- A crane pendant is parked in a pocket at the operator's hands. This part is the pocket's front and floor.
- Pendant: 70 x 55 mm in section, its wide side with the keys toward the operator. The keys must stay in reach while it is parked, and it must not fall out forward.
- Neighbour: a stainless channel that forms back and sides. It is 82 mm wide outside, 78 mm inside, 63 mm deep and 133 mm high, and its rear corners are rounded to 4 mm outside. It stands on the floor of this part, whose upper face is the datum, and its open side meets the front. The lower front corners of its sides are rounded to 2 mm, to sit in this part's bend. As mounted, the pocket's top leans 9.5 degrees away from the operator, so the floor's rear edge is lowest.
- Make 300 a year.
- It carries the pendant's weight and the knock when it is dropped in, in rain and stone dust.

- Front and floor carry the knock of a dropped pendant, so they are one piece: 2 mm 304 sheet, laser-cut and folded once. It welds to the stainless channel and needs no paint.
- It is 82 mm wide. The front is 135 mm high and the floor 65 mm deep, which is the channel plus one sheet thickness each way.
- A slot, 56 mm wide and open at the top, bares the keys. It leaves a 13 mm strip at each side. The pendant is 70 mm wide, so the strips lap it by 7 mm each. Pushed hard to one side of the 78 mm pocket, it is still held by 3 mm at the other.
- The slot is 98 mm deep. Below it, a band 35 mm high above the floor ties the strips together.
- The floor's rear corners have a 4 mm radius and follow the channel, so no corner sticks out.
- In a closed floor, rain and stone dust would gather behind the 35 mm band, and the pendant would stand in them. So the floor has two 10 mm drain holes in its low rear corners, each centred 8 mm from the rear edge and 8 mm from its side edge. They end 1 mm short of the channel's walls. The pendant leaves 8 mm of the pocket's width free, so it can't cover both: in the middle it bares 3 mm of each, and pushed hard to one side it bares 7 mm of the hole at the other.

CAD program (CadQuery, mm):

```python
"""Holder front. Slotted front and floor of the pendant holder.

Origin: middle of width and depth, 73 mm above the floor's upper face; the front looks to -Y.
"""

import cadquery as cq

HOLDER_W = 82
HOLDER_DEEP = 65
HOLDER_TOP = 60
HOLDER_H = 135
HOLDER_T = 2
HOLDER_SLOT = (56, 98)
HOLDER_DRAIN = (10, 8)  # diameter; centre from the floor's rear and side edges

y, bottom = HOLDER_DEEP / 2, HOLDER_TOP - HOLDER_H

# L section of the folded sheet
front = (
    cq.Workplane("YZ", origin=(-HOLDER_W / 2, 0, 0))
    .polyline([
        (-y, HOLDER_TOP),
        (-y, bottom),
        (y, bottom),
        (y, bottom + HOLDER_T),
        (-y + HOLDER_T, bottom + HOLDER_T),
        (-y + HOLDER_T, HOLDER_TOP),
    ])
    .close()
    .extrude(HOLDER_W)
)

# inside and outside of the bend
front = (
    front
    .edges(cq.selectors.NearestToPointSelector((0, -y + HOLDER_T, bottom + HOLDER_T)))
    .fillet(HOLDER_T)
    .edges(cq.selectors.NearestToPointSelector((0, -y, bottom)))
    .fillet(2 * HOLDER_T)
)

# free corners of the floor
front = front.edges("|Z").edges(">Y").fillet(2 * HOLDER_T)

slot = (
    cq.Workplane("XY", origin=(0, -y, HOLDER_TOP - HOLDER_SLOT[1]))
    .box(HOLDER_SLOT[0], 4 * HOLDER_T, HOLDER_SLOT[1], centered=(True, True, False))
)

# drain holes in the floor's low rear corners
drains = (
    cq.Workplane("XY", origin=(0, 0, bottom))
    .pushPoints([(s * (HOLDER_W / 2 - HOLDER_DRAIN[1]), y - HOLDER_DRAIN[1]) for s in (-1, 1)])
    .circle(HOLDER_DRAIN[0] / 2)
    .extrude(2 * HOLDER_T, both=True)
)

result = front.cut(slot).cut(drains)
```
